Keep fingers and gravel out of the cooling fan of an outdoor rover. The guard is clamped between the inner face of a sheet wall, which has a 58 mm round opening, and the front of a 60 x 60 mm fan whose four M3 screws stand 50 x 50 mm apart about the same centre; nothing thicker than 3 mm may pass, yet at least 40% of the ring between the fan's hub and its frame, 29 mm inside and 57 mm outside diameter, must stay open. One a year is needed, for dry and dusty use.

A flat plate between wall and fan needs no fixings of its own, because the fan's screws hold it. It takes the fan's outline, 60 mm square with 4 mm corners, and four 3.4 mm holes. Laser-cut 5052 sheet, 1.21 mm thick, needs no bend.

The openings are arc slots 2.5 mm wide, under the 3 mm limit. Three rings of them, at radii of 17, 21.5 and 26 mm, lie over the blades and leave the middle solid, where the fan's motor blocks the air anyway. Ribs 2 mm wide remain between the rings, and four spokes tie them together.

The twelve slots open about 910 mm² of the fan's 1,890 mm², or 48%. That is a real restriction on the flow, accepted to keep fingers and gravel out; sand and dust still pass. The guard is anodised black.

The part in OpenSCAD (millimetres):

```openscad
// Fan guard.

$fn = 192;

CLEAR_3 = 3.4;
SHEET_T = 1.21;
FAN_PITCH = 50;
FAN_SIZE = 60;
FAN_CORNER = 4;
// arc slots, and the degrees from the centre of one's round end to that of the next one's
GUARD_SLOT = 2.5;
GUARD_RADII = [17, 21.5, 26];
GUARD_SPOKE = 14;

// Points along an arc, without its last one, so that arcs chain into a closed outline.
function arc(centre, r, start, end) =
    let (n = ceil($fn * abs(end - start) / 360))
    [for (i = [0 : n - 1])
        let (a = start + (end - start) * i / n)
        centre + r * [cos(a), sin(a)]];

// Four places in a rectangle about the origin.
module grid(pitch) {
    for (x = [-1, 1], y = [-1, 1])
        translate([x * pitch[0] / 2, y * pitch[1] / 2])
            children();
}

module arc_slot(r, start, end, width) {
    polygon(concat(
        arc([0, 0], r + width / 2, start, end),
        arc(r * [cos(end), sin(end)], width / 2, end, end + 180),
        arc([0, 0], r - width / 2, end, start),
        arc(r * [cos(start), sin(start)], width / 2, start + 180, start + 360)
    ));
}

module guard_outline() {
    difference() {
        offset(r = FAN_CORNER)
            square(FAN_SIZE - 2 * FAN_CORNER, center = true);
        for (r = GUARD_RADII, quarter = [0 : 90 : 270])
            arc_slot(r, quarter + GUARD_SPOKE / 2, quarter + 90 - GUARD_SPOKE / 2, GUARD_SLOT);
        grid([FAN_PITCH, FAN_PITCH])
            circle(d = CLEAR_3);
    }
}

linear_extrude(height = SHEET_T)
    guard_outline();
```
